Needed: 30,000 a year of the adjuster that sets a pipette's delivered volume at the factory and on the service bench.

It screws into the top of the handle, thread M20×1. Datum is the lower end of that thread. Below it the handle's bore is 18.9 mm across, narrowing to 18.5 mm at 15.8 mm down. The handle's top edge is at least 7.2 mm above the datum.

A sprung sleeve, 18.2 mm across, presses up against the adjuster with 12 to 14 N; that contact belongs 3.3 mm below the datum, with room to set it 1.5 mm lower. Each press of the thumb lifts this load off completely, and the adjuster must still not wander. An 11 mm acetal stem slides through the middle and needs guiding.

One millimetre of height is worth 80 µL, and corrections are a few microlitres. A bench tool turns it from above.

With a 1 mm pitch a 6 µL correction is 27° of turn, easy to judge, so the handle's thread serves directly. The thread is 5.7 mm long, and a 4.8 mm neck reaches down to the sleeve.

The spring cannot be relied on to lock the thread, because every press unloads it. So the neck has a groove 1.9 mm wide with a 16.4 mm floor, for a 16 × 1.5 mm O-ring. Between that floor and the handle's bore are 1.23 mm, which squeezes the ring 18% and gives steady friction.

The bore is 11.24 mm at its lower end, 0.12 mm a side round the stem, and its draft widens it to 11.44 mm, 0.22 mm a side, just below the top chamfer. Eight sockets in the top, 4 × 1.6 mm, take a pin tool in any of eight positions and thin the section for moulding.

Acetal moulds the thread accurately; the stem is acetal too, but rubs only lightly. Two mould splits form thread and groove. A small flat takes the gate, so its scar stays below the thread's crest.

CAD program (OpenSCAD, mm):

```openscad
// Calibration nut. A groove in its neck carries the friction ring, which holds the setting while blow-out takes the spring's load off the thread.
// z = 0 is the lower end of the nut's own thread. At the nominal setting that is 1.5 mm above the datum, the lower end of the handle's thread.

$fn = 96;

GATE_SINK = 0.4;  // a gate's scar lies this far below a face that fits or runs
STEM_D = 11;
CAL_THREAD = 20;
CAL_H = 5.7;
CAL_NECK = 4.8;
BRAKE_SEAT_D = 16.4;
BRAKE_LIP = 0.8;
BRAKE_GROOVE = 1.9;

eps = 0.01;

r = CAL_THREAD / 2;
bore = STEM_D / 2 + 0.12;
seat = BRAKE_SEAT_D / 2;
lip = BRAKE_LIP - CAL_NECK;
neck = [
    [r - 1.2, -CAL_NECK],
    [r - 0.9, lip - 0.3],
    [r - 0.9, lip],
    [seat, lip],
    [seat, lip + BRAKE_GROOVE],
    [r - 0.8, lip + BRAKE_GROOVE],
    [r - 0.7, -0.15]
];

// A slot across the radius, from z = 0 up through the top, narrower towards its floor
module socket(length = 4, width = 1.6, taper = 1) {
    hull()
        for (y = [-1, 1] * (length - width) / 2)
            translate([0, y, 0])
                cylinder(
                    h = CAL_H + eps,
                    r1 = width / 2 - CAL_H * tan(taper),
                    r2 = width / 2 + eps * tan(taper)
                );
}

difference() {
    rotate_extrude()
        polygon(concat(
            [[bore, -CAL_NECK]],
            neck,
            [[r, 0.5], [r, CAL_H], [bore + 0.4, CAL_H], [bore + 0.1, CAL_H - 0.4]]
        ));

    // sockets for the tool
    for (i = [0:7])
        rotate([0, 0, i * 45])
            translate([(r + bore) / 2 - 0.2, 0, 0])
                socket();

    // a flat for the gate
    translate([r - GATE_SINK, -r, -CAL_NECK - 1])
        cube([GATE_SINK + 1, 2 * r, CAL_NECK + CAL_H + 2]);
}
```
